Each side of a drone's fuselage ends in a face against which the removable wing slides home. This rib is that face.

Sizes in mm from the wing's leading edge (aft) and chord line (up):
- Outer face 145 from the aircraft's mid-plane; the wing's root is 0.5 further out.
- Outline: the end of the fuselage's fairing round a wing of 374 chord.
- Main tube sleeve, 43 across, at 118, 9.5; rear sleeve, 18 across, at 268, 7.
- Wing latch: an 8 mm pin enters at 62, 8. Its housing behind the rib takes three M3 screws, at 62, 20 and at 51 and 73, -2.
- Connector: flange 53 x 12.5, centred at 202, 9, screwed to a holder that is glued behind the rib. Its bushings let it float 0.4 each way.
- Landing on one leg pushes the wing up with 1,350 N and twists it by up to 94 N m, which the sleeves pass on as a couple. A longeron inboard shares both.
- 240 a year.

The rib's main duty is to hold five things in the right places relative to each other. Laser-cutting does that in one pass, in 4 mm birch plywood.

The sleeves are 150 mm apart, so 94 N m becomes about 625 N at each. Roll apart, and if this rib took it all, the rear hole would bear at 625/(18.3 x 4) = 8.5 MPa and the main one at (1,350 + 625)/(43.3 x 4) = 11.4 MPa. Sleeve holes are 0.3 mm over size for glue.

The latch pin's hole is 8.4 mm, since the tubes locate the wing and the pin should only hold it in. The housing's screws get 3.4 mm holes. The connector's window is 55 x 14.5 mm, which leaves 1 mm all round its flange: 0.4 mm for the float, and 0.6 mm for the holder's place. The outline is slightly fuller than the wing's inner section, so that it fills the fairing's end.

The part in build123d (millimetres):

```python
"""Stub rib."""

import math
from collections import namedtuple
from itertools import accumulate
from build123d import *

SKIN = 1.1  # wing, tail and boom skins, as formed
BOND = 0.15
PLY = 4
SLOT_PLAY = 0.2  # round tabs in their slots
Flank = namedtuple("Flank", "height crest straight")
WING_FOIL = (Flank(0.094, 0.32, 0.74), Flank(0.044, 0.22, 0.45))
ROOT_Y = 145
KINK_Y = 595
ROOT_GAP = 0.5
CHORD = 374
STUB_ROWS = [(-1, 0, 0.6), (69, 12, 4)]
MAIN_AT = (118, 9.5)
MAIN_SLEEVE_D = 43
REAR_AT = (268, 7)
REAR_SLEEVE_D = 18
PLUG_AT = (202, 9)
PLUG_FLANGE = (53, 12.5, 1)
PLUG_PLAY = 1
LATCH_AT = (62, 8)
LATCH_PIN_D = 8
KEEPER_Z = 12
HOUSING_SCREWS = (11, -10)


def sin(degrees):
    return math.sin(math.radians(degrees))


def cos(degrees):
    return math.cos(math.radians(degrees))


def flank(side, chord, out):
    """One side of an aerofoil, grown by out: points (x, z) from the nose to the straight flank, and that flank's angle."""
    height, crest, straight = side
    bow = 1 / ((straight - crest) * (2 - straight - crest))
    nose = [(crest * (1 - cos(a)), height * sin(a), -height * cos(a), crest * sin(a)) for a in (0, 5, 11, 19, 29, 41, 56, 72, 90)]
    back = [(crest + d, height * (1 - bow * d * d), 2 * height * bow * d, 1) for d in ((straight - crest) * f for f in (0.25, 0.5, 0.75, 1))]
    points = [(chord * x + out * nx / math.hypot(nx, nz), chord * z + out * nz / math.hypot(nx, nz)) for x, z, nx, nz in nose + back]
    return points, math.degrees(math.atan(back[-1][2]))


def curved_flank(side, way, lead, chord, out, y, rise):
    points, angle = flank(side, chord, out)
    places = [Vector(lead + x, y, rise + way * z) for x, z in points]
    steps = [0, *accumulate(math.dist(a, b) ** 0.75 for a, b in zip(flank(side, 1, 0)[0], flank(side, 1, 0)[0][1:]))]
    speeds = [(places[k + 1] - places[k]).length / (steps[k + 1] - steps[k]) for k in (0, len(steps) - 2)]
    ways = [Vector(0, 0, way) * speeds[0], Vector(cos(angle), 0, -way * sin(angle)) * speeds[1]]
    return Edge.make_spline(places, ways, parameters=steps, scale=False), places[-1], angle


def aerofoil(foil, lead, chord, out=0.0, y=0.0, rise=0.0):
    """A closed section across y. Grown, it has a round trailing edge; shrunk, it ends square where it is 1 thick."""
    (upper, a, up), (lower, b, down) = (curved_flank(side, way, lead, chord, out, y, rise) for side, way in zip(foil, (1, -1)))
    tail = Vector(lead + chord, y, rise)
    if out > 0:
        c, d = tail + Vector(sin(up), 0, cos(up)) * out, tail + Vector(sin(down), 0, -cos(down)) * out
        end = Edge.make_three_point_arc(c, tail + Vector(out, 0, 0), d)
    else:
        rates = (sin(up) / cos(up), sin(down) / cos(down))
        short = (1 - out / cos(up) - out / cos(down)) / sum(rates)
        c, d = (tail + Vector(-short, 0, way * (short * rate + out / cos(angle))) for way, rate, angle in zip((1, -1), rates, (up, down)))
        end = Edge.make_line(c, d)
    return Wire([upper, Edge.make_line(a, c), end, Edge.make_line(d, b), lower])


def skin_section(side, way, lead, chord, y):
    """The cut through one skin: the upper (way 1) or the lower (way -1)."""
    (outer, a, angle), (inner, b, _) = (curved_flank(side, way, lead, chord, out, y, 0) for out in (SKIN, 0))
    tail, nose = Vector(lead + chord, y, 0), Vector(lead, y, 0)
    c, d, e = (tail + Vector(sin(v), 0, way * cos(v)) * SKIN for v in (angle, 50, 90))
    return Wire([outer, Edge.make_line(a, c), Edge.make_three_point_arc(c, d, e), Edge.make_line(e, tail), Edge.make_line(tail, b), inner,
                 Edge.make_line(nose, nose - Vector(SKIN, 0, 0))])


class Panel:
    """A straight-tapered lifting surface from y = 0 to span; root and tip are (leading edge, chord)."""

    def __init__(self, foil, span, root, tip):
        self.foil, self.span, self.root, self.tip = foil, span, root, tip

    def at(self, y):
        return [a + (b - a) * y / self.span for a, b in zip(self.root, self.tip)]

    def section(self, y, out):
        return aerofoil(self.foil, *self.at(y), out, y)

    def solid(self, out, y0, y1):
        return Solid.make_loft([self.section(y, out) for y in (y0, y1)], ruled=True)

    def skin(self, way):
        return Solid.make_loft([skin_section(self.foil[way < 0], way, *self.at(y), y) for y in (0, self.span)], ruled=True)

    def half(self, way, y0, y1, past=0):
        """What lies between the chord line and one skin, with its trailing edge so much further aft."""
        def section(y):
            lead, chord = self.at(y)
            curve, end, _ = curved_flank(self.foil[way < 0], way, lead, chord, 0, y, 0)
            tail = (lead + chord + past, y, 0)
            return Wire([curve, Edge.make_line(end, tail), Edge.make_line(tail, (lead, y, 0))])
        return Solid.make_loft([section(y0), section(y1)], ruled=True)

    def rib(self, y, glue=BOND):
        """The outline of a rib whose outer face is at y, lying flat."""
        return Face(aerofoil(self.foil, *self.at(y), -glue)).rotate(Axis.X, -90)

    def depth(self, x, y, way):
        """How far the inside of the upper (way 1) or the lower (way -1) skin lies from the chord line."""
        (lead, chord), (height, crest, straight) = self.at(y), self.foil[way < 0]
        share, bow = (x - lead) / chord, 1 / ((straight - crest) * (2 - straight - crest))
        if share < crest:
            return chord * height * math.sqrt(1 - (1 - share / crest) ** 2)
        return chord * height * (1 - bow * (min(share, straight) - crest) ** 2) * min((1 - share) / (1 - straight), 1)

    def nose(self):
        """The frame of the leading edge: x along it, z forward."""
        along = Vector(self.tip[0] - self.root[0], self.span, 0).normalized()
        return Plane((self.root[0], 0, 0), x_dir=along, z_dir=(-along.Y, along.X, 0)).location

    def wedge(self):
        """Half the angle between the straight flanks, and the droop of their middle."""
        up, down = (flank(side, 1, 0)[1] for side in self.foil)
        return (up + down) / 2, (up - down) / 2

    def hinge(self, y, chord):
        """The frame of a control surface: y along its hinge, x toward the trailing edge."""
        tail, droop = Vector(sum(self.at(y)), y, 0), self.wedge()[1]
        along = (Vector(sum(self.tip), self.span, 0) - Vector(sum(self.root), 0, 0)).normalized()
        aft = along.cross(Vector(0, 0, 1)) * cos(droop) - Vector(0, 0, sin(droop))
        return Plane(tail - aft * chord, x_dir=aft, z_dir=aft.cross(along)).location

    def nose_radius(self, chord):
        return chord * sin(self.wedge()[0]) + SKIN


INNER = Panel(WING_FOIL, KINK_Y - ROOT_Y - ROOT_GAP, (0, CHORD), (0, CHORD))


def holes(places, d):
    """Round holes in the sketch at hand."""
    with Locations(*places):
        Circle(d / 2, mode=Mode.SUBTRACT)


def windows(places, w, h, r=0):
    """Windows, or slots for tabs, in the sketch at hand."""
    with Locations(*places):
        RectangleRounded(w, h, r, mode=Mode.SUBTRACT) if r else Rectangle(w + SLOT_PLAY, h + SLOT_PLAY, mode=Mode.SUBTRACT)


def pair(y, z):
    return [(-y, z), (y, z)]


FLANGE_WINDOW = (PLUG_FLANGE[0] + 2 * PLUG_PLAY, PLUG_FLANGE[1] + 2 * PLUG_PLAY, 2)
LATCH_SCREWS = [(0, KEEPER_Z), *pair(*HOUSING_SCREWS)]


def inner_rib(thick, outline, ways, *cuts):
    """A rib of the inner panel, with its sleeves' holes, its windows, and further holes (places, diameter)"""
    with BuildPart() as rib:
        with BuildSketch():
            add(outline)
            holes([MAIN_AT], MAIN_SLEEVE_D + 2 * BOND)
            holes([REAR_AT], REAR_SLEEVE_D + 2 * BOND)
            for way in ways:
                windows(*way)
            for places, d in cuts:
                holes(places, d)
        extrude(amount=thick)
    return rib.part


RIB_SCREWS = [(LATCH_AT[0] + x, LATCH_AT[1] + z) for x, z in LATCH_SCREWS]

result = inner_rib(PLY, INNER.rib(0, BOND / 3 - STUB_ROWS[0][2]), [([PLUG_AT], *FLANGE_WINDOW)], ([LATCH_AT], LATCH_PIN_D + 0.4), (RIB_SCREWS, 3.4))
```
